When the sliding platform of a shaker is pushed home, its front panel has to be located sideways and kept from lifting by four pins, 1,600 a year. Each pin screws onto an M5 stud that projects 9 mm from the panel's rear face, and enters a slot 6.6 mm wide in a 4 mm plate whose near face is 31 mm away; the slot's upper end lies 3.6 mm above the stud's axis. The platform may arrive 0.5 mm off to either side, and at full speed up to 380 N of sideways force can land on one pin. It is wiped with ethanol and must be tightened from the side, as the panel hides its end.

The slot asks for a 6 mm nose, with 0.3 mm of play on each side and 0.6 mm under the slot's upper end. A 6 mm pin over the whole 33 mm to the plate's middle would see 380 x 33 / 21.2 = 590 MPa and bend. So the body is 12 mm thick and stops 29 mm from the panel, 2 mm short of the plate. Only the last few millimetres are slim, and the stress in the pin stays below 100 MPa.

The joint at the panel needs a wider foot than the body gives. There the full 380 x 33 = 12,500 N mm tips the pin on its stud. To keep a foot only 12 mm across from lifting at one edge on every turn, the stud would have to pull with 7.1 kN, but an M5 stud of A2-70 stainless yields at 6.4 kN. So the pin has a flange 30 mm across and 5 mm thick at this end, which brings the pull down to 3.3 kN, about half the stud's yield.

The nose keeps its full diameter for 7 mm, through the plate and 1 mm beyond. It then tapers over 6 mm to a 2.4 mm tip, which finds the slot well outside the 0.5 mm of misalignment.

It is turned from 303 stainless, which cuts cleanly and stands ethanol. An M5 thread 11 mm deep takes the stud, and a 4 mm cross hole takes a rod for tightening.

The part in build123d (millimetres):

```python
"""Locating pin, drawn upright: z = 0 is the end on the panel's rear face, and UP runs along the pin to its tip."""

from build123d import *

FRONT = (1, 0, 0)
REAR = (-1, 0, 0)
RIGHT = (0, 1, 0)
UP = (0, 0, 1)
CUT = Mode.SUBTRACT
DRILL_POINT = 0.3  # diameters, at 118 degrees
# The outline starts with the flange that keeps the pin from tipping on its stud
LOCATOR, LOCATOR_THREAD, TOMMY_D, TOMMY_Z = [(15, 0), (15, 5), (6, 5), (6, 29), (3, 29), (3, 36), (1.2, 42)], 11, 4, 22


def on(point, way=UP, along=None):
    """A place whose z points along way."""
    return Plane(point, along or (RIGHT if way in (FRONT, REAR) else FRONT), way).location


def holes(points, way, d, reach=8):
    with Locations(*[on(p, way) for p in points]):
        Cylinder(d / 2, 2 * reach, mode=CUT)


def blind_holes(points, way, d, depth):
    with Locations(*[on(p, way) for p in points]):
        add(turned((0, 0), (d / 2, 0), (d / 2, depth), (0, depth + DRILL_POINT * d)), mode=CUT)


def turned(*corners):
    """A round body about z from its outline of (radius, height)."""
    with BuildPart() as body:
        with BuildSketch(Plane.XZ):
            Polygon(*corners, align=None)
        revolve(axis=Axis.Z)
    return body.part


with BuildPart() as pin:
    add(turned((0, 0), *LOCATOR, (0, LOCATOR[-1][1])))
    holes([(0, 0, 0)], UP, 5, LOCATOR_THREAD)
    blind_holes([(0, 0, 0)], UP, 4.2, LOCATOR_THREAD + 3)
    holes([(0, 0, TOMMY_Z)], FRONT, TOMMY_D)

result = pin.part
```
